This is the sliding output of a positioner's strut, 120 a year, which moves ±3 mm and pushes or pulls 10 N without turning, dry, in vacuum at 4 K. Heights are in mm from its lower face at mid-stroke: a housing bore of Ø10.4 with a keyway 1.5 wide to radius 5.65 surrounds it; a return spring, Ø8.4 inside and Ø10 outside, presses down at 1.0 with up to 14.7 N; a bush web of Ø6.5 bore lies from 11.5 to 12.4 and is the upper stop; and the ball stud's shoulder, with an M2 end 3 mm long, threaded over its last 2 mm, is at 22.1. From below come a thrust piece of Ø6.42 to 6.2, Ø2.4 to 8.3 and Ø4.4 to 9.5, with a Ø2 ball half sunk in its top, which a Ø1 cross pin at 7.5, 2.0 off the axis, must retain, then a Ø3 × 1 jewel at 10.1 and a Ø2 ball lens; a collar with an M6 × 0.5 thread sits at 15.9.

Two guides as far apart as possible keep it straight: a flange at the bottom, sliding in the housing, and a Ø6.46 stem in the bush. The flange bears on two lands of Ø10.34 only and is Ø9.7 elsewhere. A lug 1.44 wide runs in the keyway and stops rotation.

Between the guides the body is Ø8, inside the spring, and ends in a shoulder at 8.5 mm, which meets the bush web exactly 3 mm up. The stem runs to 15.9 mm, so the web, at 15.4 at most, still bears on it when the rod is fully down.

Inside, stepped bores of Ø6.8, Ø5 and Ø3.05 take the thrust piece and jewel, and a drill's cone seats the lens. The tube's thinnest wall is (8 − 6.8)/2 = 0.6 mm, far more than 25 N needs. It is thinner only round the cross pin's spot face: 0.29 mm to the upper corner of the Ø6.8 bore, and a short lip below the shoulder of 8.5 − 8.25 = 0.25 mm, of which the 0.2 mm broken edge leaves just 0.05 mm at the rim. The rest of the shoulder takes the stop's load, but so sharp a rim burrs and can shed a chip. The spot face must shrink from Ø1.5 to Ø1.2, which leaves 8.3 − 8.1 = 0.2 mm there. It is turned from stainless 316 and nickel-plated to slide dry. The cross pin's hole is drilled while the rod is still solid, so the drill doesn't wander.

The part in CadQuery (millimetres):

```python
"""Rod. The strut's output: a guided spring flange below, the neck above, and the reflector inside, behind the jewel."""

import math
import cadquery as cq

EDGE, LEAD_IN = 0.2, 0.3  # broken edges and lead-ins
SLIM = (0.1, LEAD_IN)  # depth and length of the lead-in at a press fit, or beside a narrow seating face
M2 = (2, 0.4)
COLLAR_THREAD = (6, 0.5)
PIN_D, PIN_L, PIN_SEAT = 1, 6, 1.05  # ISO 2338, bonded
SLOT_W = 1
LUG_W, LUG_TO = 1.44, 5.58  # the lug's width, and its reach from the axis
CAP_NECK = 2.4
CAP_NECK_TO = 9.6
CAP_L = 10.8
BEAD_D, BEAD_SEAT, DRILL_POINT = 2, 2.05, 118  # thrust ball and reflector, each bonded into a drill's cone
CUP_H = 1
CUP_ABOVE_BALL = 0.6
ROD_L, ROD_D, ROD_SHOULDER, ROD_CUP, ROD_STOP = 22.1, 6.46, 15.9, 8, 8.5
ROD_FLANGE, ROD_FLANGE_T, ROD_LAND_D, ROD_LANDS = 9.7, 1, 10.34, (55, 140)  # the lands miss the screw holes and vents in the housing's bore
NECK_D, NECK_END, NECK_CONE, ROD_RELIEF_W, ROD_TAP_DEPTH = 5.3, 4, 0.5, 0.8, 4.2
ROD_BORES, REFLECTOR_Z = [(6.8, 6.5), (5, 10.1), (3.05, 11.1)], 12.2  # cap's room, head's room, jewel's seat
CATCH_GAP, CATCH_SPOT_D = 0.3, 1.5  # a cross pin under the cap's head takes a pull that overcomes the spring
COLLAR_H = 2.4


def polar(radius, angle):
    return radius * math.cos(math.radians(angle)), radius * math.sin(math.radians(angle))


CUP_Z = ROD_BORES[2][1] - CUP_H - CUP_H if False else ROD_BORES[2][1] - CUP_H  # in the rod
CAP_AT = CUP_Z - CUP_ABOVE_BALL - CAP_L  # in the rod
CATCH_Y = (CAP_NECK + PIN_D) / 2 + CATCH_GAP
CATCH_Z = round(CAP_AT + CAP_NECK_TO - CATCH_GAP - PIN_D / 2, 2)  # in the rod
BEAD_APEX = BEAD_D / 2 / math.sin(math.radians(DRILL_POINT / 2))  # from a bead's centre to the tip of its seat
BEAD_SHOULDER = BEAD_APEX - BEAD_SEAT / 2 / math.tan(math.radians(DRILL_POINT / 2))


def outer_step(radius, z_from, z_to, last=0.0):
    """A diameter from one height to another, with a chamfer, or a lead-in (depth, length), at its last edge."""
    last, fall = last if isinstance(last, tuple) else (last, last)
    end = [(radius, z_to - fall), (radius - last, z_to)] if last else [(radius, z_to)]
    return [(radius, z_from)] + end


def stepped_bore(bores):
    """The wall of bores that follow one another from z = 0."""
    starts = [0] + [z for _, z in bores]
    return [point for (d, z), start in zip(bores, starts) for point in ((d / 2, start), (d / 2, z))]


ROD_THREAD_LEAD = (COLLAR_THREAD[0] - NECK_D) / 2
ROD_THREAD_END = ROD_SHOULDER + COLLAR_H + ROD_THREAD_LEAD
ROD_OUTSIDE = [
    *outer_step(ROD_CUP / 2, 0, ROD_STOP, last=EDGE),
    *outer_step(ROD_D / 2, ROD_STOP, ROD_SHOULDER, last=SLIM),
    *outer_step(NECK_D / 2, ROD_SHOULDER, ROD_SHOULDER + ROD_RELIEF_W),
    *outer_step(COLLAR_THREAD[0] / 2, ROD_SHOULDER + ROD_RELIEF_W, ROD_THREAD_END, last=ROD_THREAD_LEAD),
    (NECK_D / 2, ROD_L - NECK_CONE), (NECK_END / 2, ROD_L),
]
ROD_INSIDE = [*stepped_bore([*ROD_BORES, (BEAD_SEAT, REFLECTOR_Z + BEAD_SHOULDER)]), (0, REFLECTOR_Z + BEAD_APEX)]


def turned(wall):
    """A turned piece, solid to its axis."""
    section = [(0, wall[0][1]), *wall]
    if wall[-1][0] > 0:
        section.append((0, wall[-1][1]))
    return cq.Workplane("XZ").polyline(section).close().revolve(360, (0, 0, 0), (0, 1, 0))


def flange():
    """The rod's flange: two lands that slide in the housing, and a lug that runs in its keyway."""
    top, out = ROD_FLANGE_T, ROD_FLANGE_T - LEAD_IN
    # lead-ins on the lands, on the lug's tip and on its flanks
    disc = cq.Workplane("XY").circle(ROD_LAND_D / 2).extrude(top).faces(">Z").edges().chamfer(LEAD_IN)
    land = (
        cq.Workplane("XY")
        .polyline([(0, 0), *(polar(ROD_LAND_D, angle) for angle in ROD_LANDS)])
        .close()
        .extrude(top)
        .intersect(disc)
    )
    lug = cq.Workplane("XY").center(-LUG_TO / 2, 0).rect(LUG_TO, LUG_W).extrude(top)
    tip, flank = ([(at - LEAD_IN, top), (at + out, top), (at + out, 0)] for at in (LUG_TO, LUG_W / 2))
    tip_cut = cq.Workplane("XZ").polyline([(-x, z) for x, z in tip]).close().extrude(LUG_W, both=True)
    flank_cut = (
        cq.Workplane("YZ", origin=(-ROD_FLANGE / 2, 0, 0))
        .polyline(flank)
        .close()
        .extrude(-(LUG_TO - ROD_FLANGE / 2))
    )
    return (
        cq.Workplane("XY")
        .circle(ROD_FLANGE / 2)
        .extrude(top)
        .union(land)
        .union(land.mirror("XZ"))
        .union(lug)
        .edges("|Z")
        .edges(cq.selectors.BoxSelector((-ROD_FLANGE / 2 - EDGE, -LUG_W, 0), (-ROD_FLANGE / 2 + EDGE, LUG_W, top)))
        .fillet(SLOT_W / 2)
        .cut(tip_cut)
        .cut(flank_cut)
        .cut(flank_cut.mirror("XZ"))
    )


tap_hole = cq.Workplane("XY", origin=(0, 0, ROD_L)).circle(M2[0] / 2).extrude(-ROD_TAP_DEPTH)
catch_spot = (
    cq.Workplane("YZ", origin=(-PIN_L / 2, CATCH_Y, CATCH_Z)).circle(CATCH_SPOT_D / 2).extrude(-ROD_CUP / 4)
)
catch_hole = cq.Workplane("YZ", origin=(0, CATCH_Y, CATCH_Z)).circle(PIN_SEAT / 2).extrude(ROD_CUP / 2, both=True)

result = (
    turned(ROD_OUTSIDE)
    .union(flange())
    .cut(turned(ROD_INSIDE))
    .cut(tap_hole)
    .cut(catch_spot)
    .cut(catch_hole)
)
```
